The last pinion of our gearmotor drives the output wheel and carries the highest tooth load in the unit: 0.25 N m at stall, 162 rpm free, both ways.

It turns on a fixed hardened pin, 2 mm h6. Below it on the same pin lies another gear, whose flat upper end is the datum. The cover's thrust face is at 8.2 mm; we want about 0.3 mm of play.

Output wheel: brass, 33 teeth of module 0.5, 20°, shift -0.3, from 0.05 to 4.55 mm, on centres of 11.25 mm. The ratio is 33:12.

Its own driving wheel is a steel disc with a plain 6 mm bore, from 5.25 to 7.65 mm. The pinion enters it from below and must turn with it.

20,000 pieces a year, greased at assembly.

0.25 N m on a 3 mm pitch radius is 83 N, so I want hard flanks on a tough core: 16MnCr5, hobbed and then case-hardened.

Twelve teeth of module 0.5 with a shift of +0.3 measure 7.3 mm over the tips. Between the roots and the 2.03 mm bore there remains 1.5 mm of rim, more than a tooth's height of 1.1 mm.

The upper end joins the steel disc. There the same teeth are turned down to 6.03 mm, 0.03 mm over the disc's bore, and end in a 0.3 mm lead. They grip like a knurl, and the shoulder below them sets the height. One hobbing pass therefore makes both the gear and the joint.

The pinion is 7.9 mm long, which leaves the 0.3 mm of play. The teeth are chamfered away over the last 0.2 mm at the lower end, so that a plain ring rests on the gear below.

The model, in FreeCAD:

```python
"""Third pinion, modelled upside down: z = 0 is the end of its stub, which is the upper end in the gearmotor."""

import FreeCAD as App
import Part
from FreeCAD import Vector
import math

deck_z = 22.5


class Teeth:
    """Involute spur teeth; backlash is what the tooth is thinned by on its pitch circle."""

    def __init__(self, module, count, shift, backlash, pressure_angle=20):
        self.module = module
        self.count = count
        self.shift = shift
        self.backlash = backlash
        self.pressure_angle = pressure_angle

    @property
    def pitch_d(self):
        return self.module * self.count

    @property
    def tip_d(self):
        return self.module * (self.count + 2 + 2 * self.shift)

    @property
    def root_d(self):
        return self.module * (self.count - 2.5 + 2 * self.shift)


third_pinion = Teeth(0.5, 12, 0.3, 0.02)
middle_pin_d = 2
end_play, grease_film = 0.3, 0.05  # each shaft floats between two mouldings, and lies on grease
face_gap = end_play + 0.4  # between gears that overlap; 0.4 is left when one floats up to the other
first_wheel_w = 1.2
second_wheel_w = 1.3
third_wheel_w = 2.4
output_wheel_w = 4.5
stub_lead, tooth_relief, edge_break = 0.3, 0.2, 0.1  # a pinion's teeth are chamfered away at both ends, which bear on plain rings
first_z = deck_z + grease_film
first_wheel_z = first_z + stub_lead
second_wheel_z = first_wheel_z + first_wheel_w + face_gap
third_z = output_wheel_z = second_wheel_z + second_wheel_w + face_gap
third_wheel_z = output_wheel_z + output_wheel_w + face_gap
gear_top_z = third_wheel_z + third_wheel_w + stub_lead
middle_bore_d = middle_pin_d + 0.03
large_seat_d = 6
stub_press = 0.03


class CompoundGear:
    """A steel pinion whose teeth, turned down to a stub, grip like a knurl in the plain reamed bore of a wheel."""

    def __init__(self, pinion, length, bore_d, seat_d, seat_l):
        self.pinion = pinion
        self.length = length
        self.bore_d = bore_d
        self.seat_d = seat_d
        self.seat_l = seat_l

    @property
    def stub_d(self):
        return self.seat_d + stub_press

    @property
    def stub_l(self):
        return self.seat_l + stub_lead


third = CompoundGear(third_pinion, gear_top_z - third_z, middle_bore_d, large_seat_d, third_wheel_w)


def turned(points):
    """The half section of a round piece, from (diameter, z) points."""
    corners = [Vector(d / 2, 0, z) for d, z in points]
    return Part.Face(Part.makePolygon(corners + corners[:1]))


def tooth_gaps(teeth):
    """All gaps between the teeth; a tooth is centred on +x."""
    angle = math.radians(teeth.pressure_angle)
    base_r, root_r, tip_r = teeth.pitch_d / 2 * math.cos(angle), teeth.root_d / 2, teeth.tip_d / 2 + 0.01
    thickness = teeth.module * (math.pi / 2 + 2 * teeth.shift * math.tan(angle)) - teeth.backlash

    def flank(r, side):
        roll = math.acos(min(base_r / r, 1))
        half_gap = math.pi / teeth.count - thickness / teeth.pitch_d - (math.tan(angle) - angle) + (math.tan(roll) - roll)
        return Vector(r * math.cos(half_gap), side * r * math.sin(half_gap), 0)

    # the root lies inside the base circle, and the flanks are straight between the two
    middle_r = (base_r + tip_r) / 2
    outside = Vector(tip_r + teeth.module, 0, 0)
    outline = [
        Part.Arc(flank(root_r, -1), Vector(root_r, 0, 0), flank(root_r, 1)),
        Part.LineSegment(flank(root_r, 1), flank(base_r, 1)),
        Part.Arc(flank(base_r, 1), flank(middle_r, 1), flank(tip_r, 1)),
        Part.LineSegment(flank(tip_r, 1), outside),
        Part.LineSegment(outside, flank(tip_r, -1)),
        Part.Arc(flank(tip_r, -1), flank(middle_r, -1), flank(base_r, -1)),
        Part.LineSegment(flank(base_r, -1), flank(root_r, -1)),
    ]
    gap = Part.Face(Part.Wire([curve.toShape() for curve in outline]))
    return [gap.rotated(Vector(0, 0, 0), Vector(0, 0, 1), (i + 0.5) * 360 / teeth.count) for i in range(teeth.count)]


def pinion_profile(gear):
    """(diameter, z) up the outside of a pinion's blank, from the end of its stub."""
    ring_d, tip_d = gear.pinion.root_d - edge_break, gear.pinion.tip_d
    return [(ring_d, 0), (gear.stub_d, stub_lead), (gear.stub_d, gear.stub_l), (tip_d, gear.stub_l), (tip_d, gear.length - tooth_relief), (ring_d, gear.length)]


gear = third

# the bore is countersunk at both ends
sink_d = gear.bore_d + 2 * edge_break
bore_profile = [(sink_d, gear.length), (gear.bore_d, gear.length - edge_break), (gear.bore_d, edge_break), (sink_d, 0)]

blank = turned(pinion_profile(gear) + bore_profile).revolve(Vector(0, 0, 0), Vector(0, 0, 1), 360)
# the seam of the round faces lies in a gap, so that it splits no tooth
blank = blank.rotated(Vector(0, 0, 0), Vector(0, 0, 1), 180 / gear.pinion.count)
pinion = blank.cut([gap.extrude(Vector(0, 0, gear.length)) for gap in tooth_gaps(gear.pinion)])

result = pinion
Part.show(result)
```
